Two plates of a spraying drone's frame lie 60 mm apart, and a rail along each side of the tank opening must join them. Measured back from the first rivet, both plates have 4.1 mm rivet holes at 0, 42, 92, 192, 294, 338, 370 and 402 mm; an M4 fixing for the tank strap comes from below at 274 mm, and leads drop through a 26 x 16 mm slot in the lower plate, long side fore and aft, centred at 315 mm. Behind it, leads turn up through a 25 mm hole centred at 459 mm, and the plates leave 13 mm each side of the rivet line. The rail also carries a stack of leads 42 mm high and 8 mm wide from end to end, with separate bushes over the edges of its ends and slot, and bears 200 N from the full tank in a gust, outdoors in spray mist; 600 are needed a year.

The rail has to be a spacer, a beam and a cable duct at once, so I use a box tube, 20 x 60 mm with 1.2 mm walls, in 6061. Its inside is 17.6 x 57.6 mm, which takes the leads with room to pull them.

It is sawn to 431 mm, from 14 mm ahead of the first rivet to 15 mm behind the last, which leaves the leads about 30 mm to turn before their hole. The rivet holes and a 6 mm hole for a rivet nut are drilled through top and bottom in one jig. The slot is milled through the lower wall only, so the upper one keeps its full width there.

The slot is the weakest section. If the 200 N hung at mid-span right there, the moment would be 200 x 431 / 4 = 21.6 N m, and the stress about 12 MPa. Thinner walls would carry that, but they would give the rivets less to grip. Black anodising protects it from the spray.

The part in build123d (millimetres):

```python
"""Side rail."""

from functools import cache
from build123d import *

RAIL_H = 60
RAIL_W = 20
RAIL_WALL = 1.2
RAIL_FROM = -336
RAIL_TO = 95
RIVET_HOLE = 4.1
SIDE_RIVETS = (-322, -280, -230, -130, -28, 16, 48, 80)
LEAD_SLOT = (26, 16)
LEAD_SLOT_Y = -7
NUT_HOLE = 6
STRAP_Y = -48
UP = (Align.CENTER, Align.CENTER, Align.MIN)
CUT = Mode.SUBTRACT


def rod(start, end, d, end_d=None, mode=Mode.ADD):
    """A cylinder or cone between two points."""
    way = Vector(end) - Vector(start)
    with Locations(Plane(start, z_dir=way)):
        if end_d is None:
            Cylinder(d / 2, way.length, align=UP, mode=mode)
        else:
            Cone(d / 2, end_d / 2, way.length, align=UP, mode=mode)


def slot(size, plane, depth, mode=Mode.ADD):
    """A slot with round ends, along the x of a plane."""
    with BuildSketch(plane, mode=Mode.PRIVATE) as section:
        SlotOverall(*size)
    extrude(section.sketch, depth, mode=mode)


def box_tube(w, h, wall, length):
    with BuildSketch(mode=Mode.PRIVATE) as section:
        RectangleRounded(w, h, 2 * wall)
        RectangleRounded(w - 2 * wall, h - 2 * wall, wall, mode=CUT)
    extrude(section.sketch, length / 2, both=True)


RAIL_MIDDLE = (RAIL_FROM + RAIL_TO) / 2
SIDE_RAIL_HOLES = [*[(y, RIVET_HOLE) for y in SIDE_RIVETS], (STRAP_Y, NUT_HOLE)]
RAIL_SLOT = (0, RAIL_H / 2, LEAD_SLOT_Y - RAIL_MIDDLE)


@cache
def make_side_rail():
    """Along z, which points back, with its height along y, which points down: the slot is in the lower wall. z = 0 is at mid-length, 201.5 behind the first rivet."""
    with BuildPart() as rail:
        box_tube(RAIL_W, RAIL_H, RAIL_WALL, RAIL_TO - RAIL_FROM)
        for y, d in SIDE_RAIL_HOLES:
            rod((0, -RAIL_H, y - RAIL_MIDDLE), (0, RAIL_H, y - RAIL_MIDDLE), d, mode=CUT)
        slot(LEAD_SLOT, Plane(RAIL_SLOT, (0, 0, 1), (0, -1, 0)), RAIL_W / 2, CUT)
    return rail.part


result = make_side_rail()
```
